Design the removable right-hand cheek of a tilting dividing table, which is added after the head has been slid into place and then carries one of its two trunnions. It joins the base's side face, 23 mm high and reaching from 52 mm ahead of the tilt axis to 96 mm behind it, and holds a 24.96 mm journal, 18.5 mm long, on that axis 83 mm above the machine table; a ring and a disc, both 51 mm across, pinch it with 7.5 kN, and it takes half of the 59 N m tilting load. The head's drive boss overlaps the cheek by 11 mm and, with the head flat, its bevelled corner runs from 40 mm behind and 5 mm below the axis to 50 mm behind and 15 mm below; chips and coolant reach everything, and 1,500 are needed a year.

Both trunnion bores must lie on one line, although this cheek comes off. It is therefore lined up on a mandrel through both bores, and its two 6 mm dowel holes are then reamed in cheek and base together.

It is sand-cast in grey iron, stress-relieved and milled. At 19 mm it is 0.5 mm thicker than the journal is long, so the disc bears on the cheek and not on the journal's end.

Three M8 screws hold the foot, the outer two 112 mm apart. Held by friction at these two alone, the cheek's 30 N m needs about 30/0.112 = 270 N at each. Their heads sit 1 mm below the surface.

The rear edge slopes from the crown to a heel 67 mm behind the axis, which clears the drive boss by about 5 mm. A heel 21 mm farther back would leave less than 1 mm. The lower edge stays 3.5 mm above the machine table, so only the base seats on it.

CAD program (FreeCAD, mm):

```python
"""Loose cheek. Lies on its inner face.

X runs to the rear and Y up from the machine table; the tilt axis is at X = -22, Y = 83.
"""

import FreeCAD as App
import Part
from FreeCAD import Vector
from math import acos, cos, degrees, radians, sin, tan

DRAFT = 1
CAST_R = 3
EDGE = 0.5
CLEAR = {5: 5.5, 6: 6.6, 8: 9, 10: 11}
COUNTERBORE = {5: (10, 5.5), 8: (14, 9)}
CHEEK_T = 19
HALF_DEPTH = 74.5
AXIS_Y = -22
AXIS_Z = 83
CROWN_R = 26
SHOULDER = 26
CHEEK_LIFT = 3.5
LOOSE_HEEL = 45  # far enough forward for the rear edge to clear the head's drive boss
JOINT_Z = 13.5
JOINT_SCREWS_Y = (-56, 0, 56)
DOWELS_Y = (-28, 28)
DOWEL_D = 6
TRUNNION_D = 25


def crown_point(y, z, side):
    """Where a cheek's edge from (y, z) runs into the crown."""
    reach = Vector(y - AXIS_Y, z - AXIS_Z, 0)
    turn = App.Rotation(Vector(0, 0, 1), side * degrees(acos(CROWN_R / reach.Length)))
    return Vector(AXIS_Y, AXIS_Z, 0) + turn.multVec(reach) * (CROWN_R / reach.Length)


def rounded_corner(before, corner, after, radius, inset):
    """Start, middle and end of a corner's arc, its radius less the inset."""
    u = (before - corner).normalize()
    v = (after - corner).normalize()
    half = u.getAngle(v) / 2
    bisector = (u + v).normalize()
    centre = corner + bisector * (radius / sin(half))
    start = corner + u * (radius / tan(half))
    middle = centre - bisector * radius
    end = corner + v * (radius / tan(half))
    return [centre + (p - centre) * ((radius - inset) / radius) for p in (start, middle, end)]


def cheek_outline(heel, bottom, inset=0, height=0):
    """A cheek seen along the tilt axis, drawn in by inset at a height."""
    foot, toe = HALF_DEPTH, HALF_DEPTH - (SHOULDER - bottom) * tan(radians(DRAFT))
    front, rear = crown_point(-toe, SHOULDER, -1), crown_point(heel, SHOULDER, 1)
    front_toe, rear_toe = Vector(-toe, SHOULDER, 0), Vector(toe, SHOULDER, 0)
    front_foot, rear_foot = Vector(-foot, bottom, 0), Vector(foot, bottom, 0)
    heel_corner = Vector(heel, SHOULDER, 0)

    a = rounded_corner(front, front_toe, front_foot, CAST_R + 1, inset)
    b = rounded_corner(rear_foot, rear_toe, heel_corner, CAST_R + 1, inset)
    # the heel is an inner corner, so its radius grows
    c = rounded_corner(rear_toe, heel_corner, rear, CAST_R + 1, -inset)

    axis = Vector(AXIS_Y, AXIS_Z, 0)
    shrink = (CROWN_R - inset) / CROWN_R
    front = axis + (front - axis) * shrink
    rear = axis + (rear - axis) * shrink
    top = axis + Vector(0, CROWN_R - inset, 0)

    foot -= inset * (tan(radians(DRAFT)) + 1 / cos(radians(DRAFT)))
    front_foot = Vector(-foot, bottom + inset, 0)
    rear_foot = Vector(foot, bottom + inset, 0)

    curves = [
        Part.LineSegment(front, a[0]),
        Part.Arc(*a),
        Part.LineSegment(a[2], front_foot),
        Part.LineSegment(front_foot, rear_foot),
        Part.LineSegment(rear_foot, b[0]),
        Part.Arc(*b),
        Part.LineSegment(b[2], c[0]),
        Part.Arc(*c),
        Part.LineSegment(c[2], rear),
        Part.Arc(rear, top, front),
    ]
    outline = Part.Wire([curve.toShape() for curve in curves])
    return outline.translated(Vector(0, 0, height))


cheek = Part.makeLoft([
    cheek_outline(LOOSE_HEEL, CHEEK_LIFT),
    cheek_outline(LOOSE_HEEL, CHEEK_LIFT, CHEEK_T * tan(radians(DRAFT)), CHEEK_T),
], True, True)
cheek = cheek.makeChamfer(EDGE, [e for e in cheek.Edges if e.BoundBox.ZLength < 0.1])

holes = []
for y in JOINT_SCREWS_Y:
    bore_d, bore_depth = COUNTERBORE[8]
    sink_r = bore_d / 2 + EDGE
    holes.append(Part.makeCylinder(CLEAR[8] / 2, CHEEK_T, Vector(y, JOINT_Z, 0)))
    holes.append(Part.makeCylinder(bore_d / 2, bore_depth, Vector(y, JOINT_Z, CHEEK_T - bore_depth)))
    holes.append(Part.makeCone(0, sink_r, sink_r, Vector(y, JOINT_Z, CHEEK_T - sink_r)))
for y in DOWELS_Y:
    holes.append(Part.makeCylinder(DOWEL_D / 2, CHEEK_T, Vector(y, JOINT_Z, 0)))
sink_r = TRUNNION_D / 2 + EDGE
holes.append(Part.makeCylinder(TRUNNION_D / 2, CHEEK_T, Vector(AXIS_Y, AXIS_Z, 0)))
holes.append(Part.makeCone(sink_r, 0, sink_r, Vector(AXIS_Y, AXIS_Z, 0)))
for hole in holes:
    cheek = cheek.cut(hole)

result = cheek.removeSplitter()
Part.show(result)
```
